Where a robot's torso meets its skirt there is a 2 mm gap, and the two must stay in line without touching hard: when someone leans on the tray, the torso shifts up to 1.7 mm against the skirt.

Both are 4 mm ABS shells with the same oval outside, 208 wide and 164 deep. The skirt ends 964 mm above the floor and the torso starts at 966. The torso comes as a front and a back half that need tying together here. Inside the skirt, strips behind its seams end at 936 mm.

A steel bracket inside the torso has faces 72.85 mm ahead of and behind the axis, 70 mm wide. M5 screws run through the torso into it, at 22 mm left and right, 977 mm high. The torso is lowered on from above, half blind. 150 a year.

One closed ring can do both jobs: hold the torso's halves together and guide them in the skirt. At 150 a year an oval with a step is best printed, here in PETG, and its upper 23 mm is bonded into the torso across both seams.

Below the joint the outside steps in, to leave 2 mm of play to the skirt all round, a little more than the 1.7 mm shift. This spigot reaches 16 mm into the skirt and ends 12 mm above the seam strips. Its last 6 mm narrow by 1.2 mm, so it finds its way in when the torso comes down.

The wall is 4.8 mm where it is bonded and about 3 mm in the spigot, but the lead-in thins it to 1.75 mm at the lower edge, and to about 1.2 mm at the ends of the flats. Flats inside clear the bracket by 0.5 mm, and four 6 mm holes pass the screws.

It prints standing on its upper rim. The ring only gets narrower from there, so it needs no support.

The part in build123d (millimetres):

```python
"""Waist band."""

import math
from build123d import *

SIDES = (1, -1)
FRONT, BACK = -1, 1
GLUE = 0.15  # bond line
CLEAR = {3: 3.4, 4: 4.5, 5: 5.5, 6: 6.6, 8: 9, 10: 11}  # ISO 273 clearance holes
BODY_WALL = 4
WAIST_Z = 965
WAIST = (104, 82, 82, 5)
WAIST_GAP = 2  # the skirt stands on the chassis and the torso on the column; a spigot slides between them
BAND_Z, BAND_T, BAND_PLAY, BAND_LEAD = (948, 990), 4.5, 2, (6, 1.2)  # the whole band: bottom and top, bonded wall at the flats, spigot's play in the skirt, lead-in's height and depth
BAND_Y = WAIST[1] - BODY_WALL - GLUE - BAND_T
YOKE_W = 70
WAIST_SCREW_X = 22
WAIST_SCREW_Z = 977


def oval(z, half, front, back, fullness, count=32):
    """Points round a section: round at the sides, for draft, and flatter at front and back."""
    points = []
    for k in range(count):
        c, s, r = -math.sin(k * math.tau / count), math.cos(k * math.tau / count), 1
        for _ in range(20):
            r /= (abs(r * c) ** fullness + (r * s) ** 2) ** (1 / fullness)
        points.append(Vector(half * r * c, (back if s > 0 else front) * r * s, z))
    return points


def facing(point, way):
    """A place whose z points the given way."""
    return Location(Plane(point, z_dir=way))


UP = (0, 0, 1)


def waist_screws(side):
    return [facing((way * WAIST_SCREW_X, side * (WAIST[1] + 0.1), WAIST_SCREW_Z), (0, side, 0)) for way in SIDES]


WAIST_SCREWS = waist_screws(FRONT) + waist_screws(BACK)


def waist_outline(inset):
    ring = oval(0, *WAIST)
    points = [p + Vector(UP).cross(ring[(k + 1) % len(ring)] - ring[k - 1]).normalized() * inset for k, p in enumerate(ring)]
    return Face(Wire([Edge.make_spline(points, periodic=True, parameters=list(range(len(ring) + 1)))]))


(bottom, top), step, spigot = BAND_Z, WAIST_Z + WAIST_GAP / 2, BODY_WALL + BAND_PLAY
with BuildPart() as band:
    for z, inset in ((bottom, spigot + BAND_LEAD[1]), (bottom + BAND_LEAD[0], spigot), (step, spigot), (step + 1, BODY_WALL + GLUE), (top, BODY_WALL + GLUE)):
        with BuildSketch(Plane.XY.offset(z)):
            add(waist_outline(inset))
    loft(ruled=True)
    with BuildSketch(Plane.XY.offset(bottom)):
        add(waist_outline(WAIST[1] - BAND_Y + 0.3))
        Rectangle(YOKE_W + 4, 2 * BAND_Y)  # flats for the waist bracket
    extrude(amount=top - bottom, mode=Mode.SUBTRACT)
    with Locations(*WAIST_SCREWS):
        Hole(CLEAR[5] / 2 + 0.25, 12)

result = band.part
```
